Design the folding handle for a camping pot. Two are used, side by side, and one hand squeezes both as a single grip. Gripped like that they must not swing sideways.

The pot's wall is 146 mm in outside diameter. Each handle hinges in an upright channel on it, 20 mm high and open at both ends, which takes a 3.4 mm round. The channel's axis is 74.7 mm from the pot's axis, 23° to one side of the front; the other handle's is 23° to the other side. From 21 mm above mid-channel the pot flares out to its rim.

Folded, each handle goes back round its own side of the wall and stays within 90 mm of the pot's axis. A silicone tube, 2.5 mm bore and 4.5 mm outside, is stretched over the grip.

At proof, each handle carries 27 N hanging at the pot's axis, with no lasting bend. Quantity: 200,000 a year, fitted by hand.

One length of 3 mm spring-temper 301 stainless wire makes the whole loop, bent on a CNC former. It can be sprung into the channel by hand, and soft wire would not survive the load. The tipping moment is 27 × 69 = 1,860 N·mm. The hooks take it at the two ends of the 20 mm channel, so hooks and legs carry 93 N each way.

The hooked ends point at each other and form the hinge pin. Each reaches 8 mm into the channel, and the bends bear on its ends.

Seen from above, the fitted legs bow to a 70 mm radius over 82°. Folded, they follow the wall and reach 79 mm from the pot's axis with the tube on. Swung out, the two bows meet back to back and brace each other. The end bar is 98.6 mm from the hinge, which leaves room for a fist. All corners have a 3 mm inside radius, one wire diameter. Once fitted, the loop is symmetric top to bottom, so the same piece fits both hinges.

The program draws the free shape, as the wire leaves the former. A wire bent to the fitted shape would sit slack, with nothing pressing the hooks home. So each leg is bent 7° further in, and once the channel holds the loop spread, about 13 N press each hook home. Spreading tips the legs' ends outward, and each hook is bent 3.5° past square to make up for most of that. One leg is bowed 3° more and the other 3° less, over the same length, so that the free ends pass each other with 0.5 mm to spare.

The part in CadQuery (millimetres):

```python
"""Handle, drawn as it leaves the former, with its end bar where it sits once fitted.

The origin is at mid-channel, on the hinge's axis.
"""

import math

import cadquery as cq

WIRE_D = 3
LOOP_H = 27  # between the legs' centres once fitted; the hooks' bends bear on both ends of the channel
CORNER_R = 4.5
BOW_R = 70  # once fitted
BOW = 82  # degrees, once fitted
HOOK_L = 7  # straight end inside the channel; open or folded, the pot's flare stops the upper hook before it is out
PINCH = 7  # degrees that each leg is bent further in than it sits: about 13 N press the hooks home
TOE_IN = 3.5  # degrees that each hook is bent past square, as spreading tips the legs' ends outward
CROSS = 3  # degrees that one leg is bowed more and the other less, so that the free ends pass each other
CORNER_Z = LOOP_H / 2 - CORNER_R


def turned(x, y, z, angle):
    """A vector turned about z, in degrees."""
    a = math.radians(angle)
    return cq.Vector(x * math.cos(a) - y * math.sin(a), x * math.sin(a) + y * math.cos(a), z)


BAR_X = 2 * turned(CORNER_R, -BOW_R, 0, BOW / 2).x  # from the hinge to the end bar, once fitted


def bend(start, way, side, radius, angle):
    """The middle and end of a bend toward that side, then the wire's way and side after it."""
    a = math.radians(angle)
    middle, end = [
        start + way * (radius * math.sin(b)) + side * (radius * (1 - math.cos(b)))
        for b in (a / 2, a)
    ]
    return (
        middle,
        end,
        way * math.cos(a) + side * math.sin(a),
        side * math.cos(a) - way * math.sin(a),
    )


def leg_points(up, bow):
    """A free leg's points, from the end bar to the tip of its hook; up is 1 or -1."""
    bar_end = cq.Vector(BAR_X, 0, up * CORNER_Z)
    to_hook, bow_side = turned(-1, 0, 0, -BOW / 2), turned(0, -1, 0, -BOW / 2)
    corner_mid, corner_end, way, inward = bend(
        bar_end, cq.Vector(0, 0, up), to_hook, CORNER_R, 90 + PINCH
    )
    # Bowed more or less, the leg keeps its length
    bow_mid, bow_end, way, _ = bend(corner_end, way, bow_side, BOW_R * BOW / bow, bow)
    hook_mid, hook_start, way, _ = bend(bow_end, way, inward, CORNER_R, 90 + TOE_IN)
    tip = hook_start + way * HOOK_L
    return [bar_end, corner_mid, corner_end, bow_mid, bow_end, hook_mid, hook_start, tip]


def loop_line():
    """The free wire's centre line, from the upper hook round to the lower one."""
    points = leg_points(1, BOW + CROSS)[::-1] + leg_points(-1, BOW - CROSS)
    return cq.Wire.assembleEdges(
        [
            cq.Edge.makeLine(points[0], points[1]),
            *[cq.Edge.makeThreePointArc(*points[i : i + 3]) for i in (1, 3, 5)],
            cq.Edge.makeLine(points[7], points[8]),
            *[cq.Edge.makeThreePointArc(*points[i : i + 3]) for i in (8, 10, 12)],
            cq.Edge.makeLine(points[14], points[15]),
        ]
    )


path = loop_line()
handle = (
    cq.Workplane(cq.Plane(path.startPoint(), normal=path.tangentAt(0)))
    .circle(WIRE_D / 2)
    .sweep(path, transition="transformed")
)

result = handle
```
